This outer door closes the 10 kV room of a station that passers-by can touch. The datum is the opening's lower corner on the lock side.

- The opening is 860 mm wide and 2,020 mm high.
- Hinge axis: 914 mm across and 13.5 mm in front of the frame. Two 16 mm knuckles are welded to the door's edge. It opens 100°.
- A hollow seal, 12 mm wide and 9 mm high, is glued on and squeezed to 6 mm against the frame.
- A bought lock sits 71 mm across and 978 mm up. Its pocket, 70 × 124 mm, is centred 9 mm higher; four M6 screws stand on 82 × 150 mm.
- The next door's hinge comes to 55 mm outside the lock-side jamb. The eaves hang at 2,095 mm.
- Rain, and wind to 35 m/s; an upright rib is welded behind the door. IP33 is wanted.
- Make 300 a year.

A large, flat leaf has to press evenly on a soft seal and stand up to wind, which a test must confirm. I fold it from one 2 mm DC01 sheet into a tray 935 × 2,128 mm and 24 mm deep. Laser and press brake suit 300 a year.

All four edges turn back a second time, into a lip that faces the frame. This stiffens the edge and carries the seal. The lip reaches 18 mm in. The bend takes 6 mm of that, which leaves exactly the seal's 12 mm flat. The leaf overlaps the opening by at least 22 mm, so the whole seal lands on the frame.

The lips are folded first, and the corners are welded shut before painting.

The lock's cut-out is 0.3 mm larger than its pocket on each side.

Two slots in the lower edge drain the tray, each 2.4 mm wide and 12 mm long, lying along the edge. IP33 allows less than 2.5 mm, which a plain 6 mm hole would exceed by 3.5 mm; the slot's area is about the same.

CAD program (CadQuery, mm):

```python
"""HV door. The origin is the middle of its outer face: 438.5 mm across and 978 mm up from the brief's datum, and 30 mm in front of the frame.
x points to the hinges, y up and z outward."""

import cadquery as cq

BEND_R, CORNER_GAP = 4, 0.3  # of folded panels
CLEAR = {6: 6.6}
SHEET = 2  # walls, doors and roof
POST_X = (-850, 730)
DOOR_H = 2128
DOOR_PROUD = 30
DOOR_EDGE, POST_GAP = 1686, 42
DOOR_GAP = 6
DOOR_LIP = 18
DOOR_DRAIN = (12, 2.4)  # slot: length, and width under 2.5 for IP3X
LOCK_INSET = 100
POCKET_W = 64
POCKET_Y = (-50, 68)
POCKET_WALL = 3

leaf_width = DOOR_EDGE - (POST_X[1] + POST_GAP / 2)
lock_x = LOCK_INSET - leaf_width / 2  # the leaf is hinged at its right

depth, bend = DOOR_PROUD - DOOR_GAP, SHEET + BEND_R
relief = bend + 1  # depth of the corner reliefs


def channel(width, length):
    """A panel along y with its face on z = 0, two flanges toward -z and lips turned inward."""
    outer = (
        cq.Workplane("XY", origin=(0, 0, -depth / 2))
        .box(width, length, depth)
        .edges("|Y").fillet(bend)
    )
    inner = (
        cq.Workplane("XY", origin=(0, 0, -depth / 2))
        .box(width - 2 * SHEET, length, depth - 2 * SHEET)
        .edges("|Y").fillet(BEND_R)
    )
    opening = (
        cq.Workplane("XY", origin=(0, 0, -depth))
        .rect(width - 2 * DOOR_LIP, length)
        .extrude(depth / 2)
    )
    return outer.cut(inner).cut(opening)


# side flanges, with the bends relieved at both ends
sides = channel(leaf_width, DOOR_H - 2 * (SHEET + CORNER_GAP)).cut(
    cq.Workplane("XY", origin=(0, 0, -relief / 2))
    .pushPoints([(0, -(DOOR_H - bend) / 2), (0, (DOOR_H - bend) / 2)])
    .box(leaf_width, bend, relief)
)

# top and bottom flanges, which close at the corners
ends = channel(DOOR_H, leaf_width - 2 * DOOR_LIP - SHEET).rotate((0, 0, 0), (0, 0, 1), 90)
flange_h = depth - bend - relief
flanges = (
    cq.Workplane("XY", origin=(0, 0, -relief - flange_h / 2))
    .pushPoints([(0, -(DOOR_H - SHEET) / 2), (0, (DOOR_H - SHEET) / 2)])
    .box(leaf_width - 2 * (SHEET + CORNER_GAP), SHEET, flange_h)
)
skin = sides.union(ends).union(flanges)

# top and bottom are folded last, between the side lips; the corners are welded shut
notch = DOOR_LIP + SHEET
skin = skin.cut(
    cq.Workplane("XY", origin=(0, 0, -relief / 2))
    .rarray(leaf_width - notch, DOOR_H - bend, 2, 2)
    .box(notch, bend, relief)
)
skin = skin.union(
    cq.Workplane("XY", origin=(0, 0, -SHEET / 2))
    .rarray(leaf_width - DOOR_LIP - bend, DOOR_H - bend, 2, 2)
    .box(DOOR_LIP - bend, bend, SHEET)
)

# drains in the lower edge
skin = skin.cut(
    cq.Workplane("XZ")
    .pushPoints([(-(leaf_width - 120) / 2, -depth / 2), ((leaf_width - 120) / 2, -depth / 2)])
    .slot2D(*DOOR_DRAIN)
    .extrude(DOOR_H)
)

# lock pocket and its screws
margin = 2 * POCKET_WALL + 0.6
skin = skin.cut(
    cq.Workplane("XY", origin=(lock_x, sum(POCKET_Y) / 2, 0))
    .rect(POCKET_W + margin, POCKET_Y[1] - POCKET_Y[0] + margin)
    .extrude(-depth)
)
skin = skin.cut(
    cq.Workplane("XY", origin=(lock_x, 0, 0))
    .rarray(82, 150, 2, 2)
    .circle(CLEAR[6] / 2)
    .extrude(-depth)
)

result = skin
```
